An optical encoder's reader has to be centred on a motor shaft and held at the right height. The rear cap offers a flat pad, the datum, with an 18 mm register in it, 2.4 mm long, open behind and chamfered 0.5 mm at its mouth, and three M3 threads on a 21 mm radius. The code disc runs 9.5 mm from the pad, and the middle of the reader's slot is 4.5 mm from its own mounting face. The reader covers one of the three M3 places and takes two M2.5 screws, 12.8 mm from the axis and 10.5 mm to either side. A circuit board hangs on three M3 studs, on a 21 mm radius midway between the cap's threads. The 12 mm shaft ends its thick part inside the register. Lugs on the cap stand from 27 mm radius outwards. The air reaches 80 °C, and 3,000 motors a year need one each.

The height settles the thickness: 9.5 − 4.5 = 5 mm between pad and reader. A disc with a short pilot gives both height and centre, and its two faces, pilot and bore are all turned shapes. I turn it from 6061-T6, which taps cleanly.

The pilot is 17.98 mm across and 2 mm long, so at these sizes it can sit 0.01 mm off centre in the register. Turned to between 17.969 and 17.98 mm, in a register bored to H7 (up to 18.018 mm), it sits at most about 0.025 mm off. The bore is 13 mm, 0.5 mm a side clear of the shaft. The outside is 52 mm, which carries all the holes and stays 1 mm inside the lugs.

The three fixing holes are countersunk to 6.9 mm, because the reader lies over one of them and needs a flat seat. Three M3 threads take the board's studs and two M2.5 threads the reader. All go right through, so they are easy to tap.

The model, in build123d:

```python
"""Encoder base. z = 0 on the face that carries the reader; the pilot centres it in the rear cap."""

import math
from build123d import *

LEAD_IN = 0.5                                   # chamfer on the pilot's end
NOSE_R = 0.4                                    # in turned corners
PLAY = 0.02                                     # of the encoder's pilot in its register
REGISTER_D = 18
ENCODER_R = 21
BASE_D, BASE_T, BASE_BORE, BASE_PILOT_L, BASE_HOLE, BASE_SINK = 52, 5, 13, 2, 3.4, 6.9
READER_HOLES = [(12.8, 10.5), (12.8, -10.5)]


def polar(r, degrees, *z):
    return (r * math.cos(math.radians(degrees)), r * math.sin(math.radians(degrees)), *z)


def outline(corners, plane=Plane.XZ):
    """A sketch through corners (u, v) or (u, v, radius); on XZ it is a half section to revolve."""
    with BuildSketch() as sketch:
        with BuildLine():
            Polyline([c[:2] for c in corners], close=True)
        make_face()
        for u, v, radius in (c for c in corners if len(c) == 3):
            fillet(sketch.vertices().sort_by_distance((u, v, 0))[0], radius)
    return plane * sketch.sketch


STANDOFFS = [polar(ENCODER_R, 60 + 120 * k) for k in range(3)]      # on the base, whose +x points to the reader

out, pilot, top = BASE_D / 2, (REGISTER_D - PLAY) / 2, BASE_T + BASE_PILOT_L
with BuildPart() as base:
    revolve(outline([(BASE_BORE / 2, 0), (out - 0.3, 0), (out, 0.3), (out, BASE_T - 0.3), (out - 0.3, BASE_T), (pilot, BASE_T, NOSE_R),
                     (pilot, top - LEAD_IN), (pilot - LEAD_IN, top), (BASE_BORE / 2, top)]))
    with Locations(Rot(180, 0, 0)), PolarLocations(ENCODER_R, 3):
        CounterSinkHole(BASE_HOLE / 2, BASE_SINK / 2, counter_sink_angle=90)
    with Locations(*STANDOFFS):
        Hole(3 / 2)
    with Locations(*READER_HOLES):
        Hole(2.5 / 2)

result = base.part
```
